I need the piece that lines the door opening of a vending cabinet across its top and down its lock side. Take the opening's top corner on the lock side as datum, on the front panel's rear face: x toward the hinge, y to the rear, z up. The panel's opening runs along z = 0 to x = 663 and down x = 0 to z = -536, where another lining starts; its corner has a radius of 12 mm. A flat frame stands behind, its face at y = 43.5. The ceiling sheet lies on top.

The door's upper pivot turns in a bush of 11 mm diameter at x = 643, y = 11.5, and pulls sideways with about 25 N. The lock's axis is at x = 32, z = -491. Its cam is 2 mm thick (y = 28.7 to 30.7), 16 wide, reaches 40 mm toward the lining and swings upward to open. Indoor use, 200 a year.

The lining has to fill the 43.5 mm between front panel and rear frame, follow one rounded corner, hold a bush and let a cam through. One strip of 1.5 mm steel DC01 does all of it. It is cut flat by laser with its hole and slot, then rolled at the corner to 12 mm inside, so it meets the panel's edge without a step. Two strips would put a weld in the visible corner.

The bush gets a hole of 11.2 mm. At 25 N the sheet is hardly loaded there, and the ceiling on top shares the pull. The cam passes a slot 6.8 mm wide, with 1 mm free in front of it and 3.8 behind. The slot reaches 12 mm below the lock's axis and 45 above, because the cam leaves it upward. The strip is welded in and powder-coated with the cabinet.

The model, in CadQuery:

```python
"""Lintel. Reveal over the door and down its lock side.

Drawn about the cabinet's origin: the brief's datum lies at (-263, -298.5, 1213), and the axes run the same way.
"""

import cadquery as cq

T = 1.5
ROLLED_R = 13.5  # outside radius of the rolled corners
HALF = 400
FRONT = -300
BODY = -255
LINTEL = 1213
SKIN = FRONT + T
CEILING = LINTEL + T
NOTCH_X, NOTCH_Z, NOTCH_R = -263, 558, 119  # the lock side runs at x = NOTCH_X, down to z = NOTCH_Z + NOTCH_R
DOOR_LOCK = (-231, 722)
PIVOT = (380, -287)
BUSH_HOLE = 11.2

lintel = (
    cq.Workplane("XZ", origin=(0, BODY, 0))
    .moveTo(NOTCH_X, NOTCH_Z + NOTCH_R)
    .lineTo(NOTCH_X, CEILING - ROLLED_R)
    .tangentArcPoint((ROLLED_R - T, ROLLED_R - T), relative=True)
    .lineTo(HALF, LINTEL)
    .lineTo(HALF, CEILING)
    .lineTo(NOTCH_X - T + ROLLED_R, CEILING)
    .tangentArcPoint((-ROLLED_R, -ROLLED_R), relative=True)
    .lineTo(NOTCH_X - T, NOTCH_Z + NOTCH_R)
    .close()
    .extrude(BODY - SKIN)
)

bush_hole = (
    cq.Workplane("XY", origin=(*PIVOT, LINTEL))
    .circle(BUSH_HOLE / 2)
    .extrude(T)
)

# slot for the lock's cam
cam_slot = (
    cq.Workplane("XY", origin=(NOTCH_X - T, FRONT + 29.2, DOOR_LOCK[1] - 12))
    .box(T, 36 - 29.2, 12 + 45, centered=False)
    .edges("|X")
    .fillet(1)
)

result = lintel.cut(bush_hole).cut(cam_slot)
```
